The stand of a welding robot is a welded box, and this part spreads the box's load onto the floor. The box's walls are 5 mm thick and measure 622 x 432 mm outside; they are welded onto the part's upper face. Four M20 floor anchors hold it down, and a spanner has to reach them from outside the box. The customer allows a floor patch of 850 x 650 mm. In a hard stop the robot tilts the stand with 2,400 Nm in any direction, and hoists limit the weight of the whole machine. One goes into each of 1,000 robots a year.

Bolts outside the walls mean a flange that bends between wall and anchor. I put the four 22 mm holes 35 mm out from the walls at the corners, 692 x 502 mm apart, and as far again from the edge. That makes the foot 762 x 572 mm, inside the floor patch.

The worst pull comes with the robot leaning over one corner: 2,400 / 0.81 = 3.0 kN on the far anchor, leaving out the machine's weight. On a 35 mm lever and 70 mm of width, a 12 mm plate sees about 62 MPa, roughly a quarter of the yield of S235.

Metal in the middle would carry nothing, so a 562 x 372 mm window is cut out, which saves 20 kg and leaves 25 mm inside the walls for the weld. It is one laser-cut piece, painted after welding.

The part in CadQuery (millimetres):

```python
"""Pedestal foot."""

import cadquery as cq


def both_sides(*spots):
    return [(x, side * y) for x, y in spots for side in (1, -1)]


TOP_PLATE = (-290, 372, 236)
FOOT_T = 12
FOOT_MARGIN = 50


def oblong(x0, x1, y0, y1, radius):
    return (
        cq.Workplane("XY", origin=((x0 + x1) / 2, (y0 + y1) / 2, 0))
        .rect(x1 - x0, y1 - y0)
        .extrude(FOOT_T)
        .edges("|Z")
        .fillet(radius)
    )


x0, x1, half = TOP_PLATE
foot = oblong(x0 - FOOT_MARGIN, x1 + FOOT_MARGIN, -half - FOOT_MARGIN, half + FOOT_MARGIN, 20)
foot = foot.cut(oblong(x0 + FOOT_MARGIN, x1 - FOOT_MARGIN, FOOT_MARGIN - half, half - FOOT_MARGIN, 20))
foot = foot.cut(
    cq.Workplane("XY")
    .pushPoints(both_sides((x0 - 15, half + 15), (x1 + 15, half + 15)))
    .circle(22 / 2)
    .extrude(FOOT_T)
)

result = foot
```
